- Clamped on a small motor's shaft; the driven arm is screwed to it.
- Datum: outer face of the bearing's inner ring, z outward.
- Shaft: 5 mm, with two flats 4.4 mm apart, square to y. A thin M5 nut presses the hub onto the inner ring, which is 6.8 mm across.
- Everything from 6.86 mm outward stands still: bearing and housing at z = 0 out to 13 mm across, coils at z = −0.2 beyond.
- Arm: seats at z = 1.9, round a recess 19.16 mm across with a flat 8.58 mm from the axis at +y. Three M1.6 screws at 7.2 mm radius, at 30°, 150° and 270°, reach down to z = 0.2.
- Torque 0.058 N m; bending up to 1.25 N m.
- 180,000 a year.

A flat plate with a shaped bore, needed 180,000 times, is a natural sintered part: the press forms the outline and the flatted bore at no extra cost. Steel also keeps the nut's clamping force, where plastic would creep.

The plate is 19 mm across, with one flat that sets the arm's angle. It must turn close above parts that stand still, so only a land 6.8 mm across and 0.2 mm high touches the inner ring. The rest clears the housing by 0.2 mm.

That leaves 1.7 mm of thread. At worst one screw pulls with 1.25 N m / (1.5 × 7.2 mm) = 116 N, which is modest for M1.6. The press can't form threads, so the three holes are drilled and tapped in a jig afterwards.

CAD program (build123d, mm):

```python
"""Rotor hub. The brief's datum, the outer face of the bearing's inner ring, lies at z = 5.9 here; z points outward."""

import math
from build123d import *

ADD, CUT, KEEP = Mode.ADD, Mode.SUBTRACT, Mode.INTERSECT
BEARING_W = 4
BEARING_Z = (-6.8, 1.9)
SHAFT_D = 5
SHAFT_FLATS = 4.4
HUB_Z = BEARING_Z[1] + BEARING_W
WEB_TOP = 7.8
HUB_D = 19
HUB_FLAT = 8.5
HUB_LAND = 0.2
HUB_SCREW_R = 7.2
HUB_SCREW_D = 1.6
HUB_SCREWS = [(HUB_SCREW_R * math.cos(math.radians(a)), HUB_SCREW_R * math.sin(math.radians(a))) for a in (30, 150, 270)]
HERE = Location()
FRONT = Plane.XZ.location  # sketches in x and z, raised toward -y


def rect(x0, x1, y0, y1, r=0):
    with BuildSketch() as s:
        with Locations(((x0 + x1) / 2, (y0 + y1) / 2)):
            RectangleRounded(abs(x1 - x0), abs(y1 - y0), r) if r else Rectangle(abs(x1 - x0), abs(y1 - y0))
    return s.sketch


def disc(d, x=0, y=0):
    with BuildSketch() as s:
        with Locations((x, y)):
            Circle(d / 2)
    return s.sketch


def flatted(d, across):
    with BuildSketch() as s:
        Circle(d / 2)
        Rectangle(2 * d, across, mode=KEEP)
    return s.sketch


def outline(points):
    area = sum(a[0] * b[1] - a[1] * b[0] for a, b in zip(points, [*points[1:], points[0]]))
    with BuildSketch() as s:
        Polygon(*(points if area > 0 else points[::-1]), align=None)
    return s.sketch


def raised(sketch, z0, z1, draft=0, mode=ADD, at=HERE):
    """The sketch at z0, extruded to z1; with draft it narrows on the way."""
    for face in sketch.faces():
        solid = Solid.extrude(face, (0, 0, z1 - z0))
        if draft:
            walls = [f for f in solid.faces() if abs(f.normal_at().Z) < 0.5]
            solid = solid.draft(walls, Plane.XY, math.copysign(draft, z1 - z0))
        add(at * Pos(0, 0, z0) * solid, mode=mode)


def turned(profile, mode=ADD, at=HERE, arc=360):
    """A profile of (radius, z) revolved about z."""
    add(at * revolve(FRONT * outline(profile), Axis.Z, arc, mode=Mode.PRIVATE), mode=mode)


def hub_plan(grow=0.0):
    """Round, with a flat that clocks the link."""
    return disc(HUB_D + 2 * grow) - rect(-HUB_D, HUB_D, HUB_FLAT + grow, HUB_D)


def hub_bore():
    return flatted(SHAFT_D + 0.04, SHAFT_FLATS + 0.04)


tapped = True

with BuildPart() as hub:
    raised(hub_plan(), HUB_Z + HUB_LAND, WEB_TOP)
    turned([(0, HUB_Z), (3.4, HUB_Z), (3.4 + HUB_LAND, HUB_Z + HUB_LAND), (0, HUB_Z + HUB_LAND)])  # bears on the inner ring only
    raised(hub_bore(), HUB_Z, WEB_TOP, mode=CUT)
    if tapped:
        for x, y in HUB_SCREWS:
            raised(disc(HUB_SCREW_D, x, y), HUB_Z, WEB_TOP, mode=CUT)

result = hub.part
```
